- Takes the drive from a worm wheel down to three planets in a valve actuator. Heights are from the carrier's top face.
- Planets: 18 teeth, module 1.25, 20°, on 22.5 mm centres, from 0.1 to 17.6 mm. The sun needs 18 teeth too.
- Worm wheel: bronze, 14 mm wide, middle at 29.5 mm. It must turn with the sun and stay at its height; its bore can be cut to suit.
- It runs on a fixed-height shaft Ø9.97, in two bushes 10 x 12 x 15.
- A spacer with a Ø28 hole surrounds it from 18 to 20.5 mm. A bush flange ends its room at 44.5 mm.
- Torque 31 N m, both ways; greased for life.
- 3,000 a year.

One set of teeth can do both jobs. The 18 teeth are hobbed over the whole length, and above 22.5 mm their tips are turned down from 25 to 22 mm. What is left is a spline for the worm wheel, with no key and no second cutter.

The step makes a shoulder under the wheel, and a circlip in a 21 mm groove holds it from above. The spline's flanks touch over 0.75 × 14 mm on 18 teeth, so 31 N m presses them with only about 16 N/mm², mild for bronze.

The 12 mm bore takes both bushes and leaves 3.7 mm of steel under the tooth roots. At 44.2 mm long, the gear has 0.3 mm of end play. 42CrMo4 is cut tempered, then nitrided, which hardens the flanks with little distortion.

CAD program (build123d, mm):

```python
"""Sun gear. Heights here are from the actuator's mounting face; the carrier's top face is at z = 45.5."""

from math import acos, cos, degrees, pi, radians, sin, tan
from build123d import *

X, Y, Z = Vector(1, 0, 0), Vector(0, 1, 0), Vector(0, 0, 1)


def polar(r, angle, centre=(0, 0)):
    return centre[0] + r * cos(radians(angle)), centre[1] + r * sin(radians(angle))


def steps(start, *lands, edge=0.5):
    """(radius, height) points of a shaft with chamfered ends, from lands of (diameter, end); a third number is the length of a cone before that land."""
    starts = [start] + [land[1] for land in lands]
    (r0, z0), *middle, (r1, z1) = [(d / 2, z) for (d, end, *cone), begin in zip(lands, starts) for z in (begin + sum(cone), end)]
    return [(0, z0), (r0 - edge, z0), (r0, z0 + edge), *middle, (r1, z1 - edge), (r1 - edge, z1), (0, z1)]


WHEEL_W = 14
WORM_AT = (-36, 75)
PLANET_M = 1.25
SUN_N = 18
CARRIER_Z1 = 45.5
WHEEL_Z0, WHEEL_Z1, SPLINE_D, SUN_TOP = WORM_AT[1] - WHEEL_W / 2, WORM_AT[1] + WHEEL_W / 2, 22, 89.7
SUN = steps(CARRIER_Z1, (PLANET_M * (SUN_N + 2), WHEEL_Z0), (SPLINE_D, WHEEL_Z1), (21, WHEEL_Z1 + 1.3), (SPLINE_D, SUN_TOP))
DECK_Z = 93


def outline(*points):
    """A face through (u, v) points; a third number rounds that corner."""
    with BuildSketch() as sketch:
        turning = sum(a[0] * b[1] - b[0] * a[1] for a, b in zip(points, points[1:] + points[:1]))
        Polygon(*[p[:2] for p in points][::1 if turning > 0 else -1], align=None)
        for u, v, r in (p for p in points if len(p) == 3):
            fillet(sketch.vertices().sort_by_distance((u, v, 0))[0], r)
    return sketch.sketch


def turn(profile, axis=Axis.Z, mode=Mode.ADD):
    """Revolves (radius, height) points about the axis."""
    across = Y if axis.direction == X else X
    with BuildSketch(Plane(axis.position, across, across.cross(axis.direction))) as section:
        add(outline(*profile))
    return revolve(section.sketch, axis, mode=mode)


def prism(face, plane, amount, taper=0, mode=Mode.ADD):
    """Extrudes the face from the plane; its walls lean in by the taper."""
    solids = extrude(plane * face, amount, mode=Mode.PRIVATE).solids()
    is_wall = lambda f: abs(f.normal_at().dot(plane.z_dir)) < 0.5
    return add([s.draft(s.faces().filter_by(is_wall), plane, taper * amount / abs(amount)) if taper else s for s in solids], mode=mode).solids()[0]


def drill(places, way, d, depth, mode=Mode.SUBTRACT):
    with Locations(*[Plane(p, z_dir=way) for p in places]):
        Cylinder(d / 2, depth, align=(Align.CENTER, Align.CENTER, Align.MIN), mode=mode)


def teeth(module, count, backlash, tip=1, root=1.25):
    """Section of a 20 degree involute gear, with a tooth on +x."""
    r, pressure = module * count / 2, radians(20)
    base, low, high = r * cos(pressure), r - root * module, r + tip * module
    involute = lambda radius: tan(a := acos(min(base / radius, 1))) - a
    half = lambda radius: degrees(pi / 2 / count - backlash / 2 / r + involute(r) - involute(radius))
    flank = [max(base, low) + (high - max(base, low)) * (k / 4) ** 1.5 for k in range(5)]
    tooth = [Edge.make_spline([Vector(polar(f, way * half(f))) for f in flank]) for way in (-1, 1)]
    tooth += [Edge.make_line(polar(low, way * half(low)), polar(base, way * half(low))) for way in (-1, 1) if base > low]
    tooth += [Edge.make_circle(high, Plane.XY, -half(high), half(high)), Edge.make_circle(low, Plane.XY, half(low), 360 / count - half(low))]
    return Face(Wire.combine([edge.rotate(Axis.Z, 360 * k / count) for k in range(count) for edge in tooth], 1e-5)[0])


with BuildPart() as sun:
    turn(SUN)
    prism(teeth(PLANET_M, SUN_N, 0.1, tip=1.1), Plane.XY, DECK_Z, mode=Mode.INTERSECT)
    drill([(0, 0, 0)], Z, 12, DECK_Z)

result = sun.part
```
